- Two of these tie four clear cup tubes into a turret that turns over a fixed shelf, one low and one high.
- Datum: the turret's axis.
- Tubes: 80 mm outside, standing 113 mm from the axis, 90° apart. They are cemented into both plates with a gap-filling cement.
- Hub, at the lower plate only: 20 mm pilot, with three M4 threads on a 16 mm radius.
- Two spring balls, 5 mm in diameter, press up from the shelf with 10 to 15 N each, at opposite points 45 mm from the axis. When the turret stands at a tube, they lie on the lines from the axis to two opposite tubes. They must hold the turret at each tube.
- Four 4 mm cube magnets are glued under the lower plate, centred 156.5 mm out, between the tubes. A switch reads them from 162 mm out.
- The cups rest on the shelf, not on the plates. Drive torque is 3 N m.
- Staff should see how many cups are left.
- 600 a year.

Cups should be seen and the load is small, so both plates are 5 mm clear acrylic, cut by laser. Cement crazes a fresh laser-cut edge, so the plates are annealed for some hours at 70 to 80 °C before the tubes go in. One pattern serves both heights; the upper plate simply leaves the hub and ball holes unused.

The outside diameter of 318 mm puts the rim just beyond the magnets and 3 mm short of the switch. It leaves 5.8 mm of acrylic outside each tube hole.

Tube holes are drawn at 80.4 mm, which gives the cement 0.2 mm a side round a true 80 mm tube. Stock tube can be several tenths over or under, so measure each batch and cut the holes 0.4 mm larger than its tubes. The centre hole is 20.2 mm on the hub's pilot, with three 4.5 mm screw holes round it.

Four 4 mm holes on the 45 mm radius catch the balls. A 5 mm ball sinks 1 mm into such a hole, enough to centre the turret and still let the motor pull it out: at 15 N a ball that takes 2 x 15 x 2 / 1.5 x 0.045 = 1.8 N m before friction, of the drive's 3 N m. With four holes for two balls, both drop in at every quarter turn.

The model, in CadQuery:

```python
"""Turret plate."""

import math
import cadquery as cq


def polar(radius, angle, centre=(0, 0)):
    return (centre[0] + radius * math.cos(math.radians(angle)), centre[1] + radius * math.sin(math.radians(angle)))


CLEAR = {3: 3.4, 4: 4.5, 5: 5.5, 6: 6.6, 8: 9}  # ISO 273 clearance holes
TUBE_D = 80
TURRET_R = 113
TURRET_PLATE_D = 318
ACRYLIC_T = 5
TURRET_TUBES, TURRET_SCREWS = [polar(TURRET_R, a) for a in (45, 135, 225, 315)], [polar(16, a) for a in (60, 180, 300)]
CEMENT_PLAY = 0.4
DETENT_HOLES = [polar(45, a) for a in range(45, 360, 90)]
DETENT_HOLE = 4
TURRET_PILOT = 20


def holes(d, centres):
    return cq.Workplane("XY").pushPoints(centres).circle(d / 2).extrude(ACRYLIC_T)


def make_turret_plate():
    return (
        cq.Workplane("XY")
        .circle(TURRET_PLATE_D / 2)
        .circle((TURRET_PILOT + 0.2) / 2)
        .extrude(ACRYLIC_T)
        .cut(holes(TUBE_D + CEMENT_PLAY, TURRET_TUBES))
        .cut(holes(DETENT_HOLE, DETENT_HOLES))
        .cut(holes(CLEAR[4], TURRET_SCREWS))
    )


result = make_turret_plate()
```
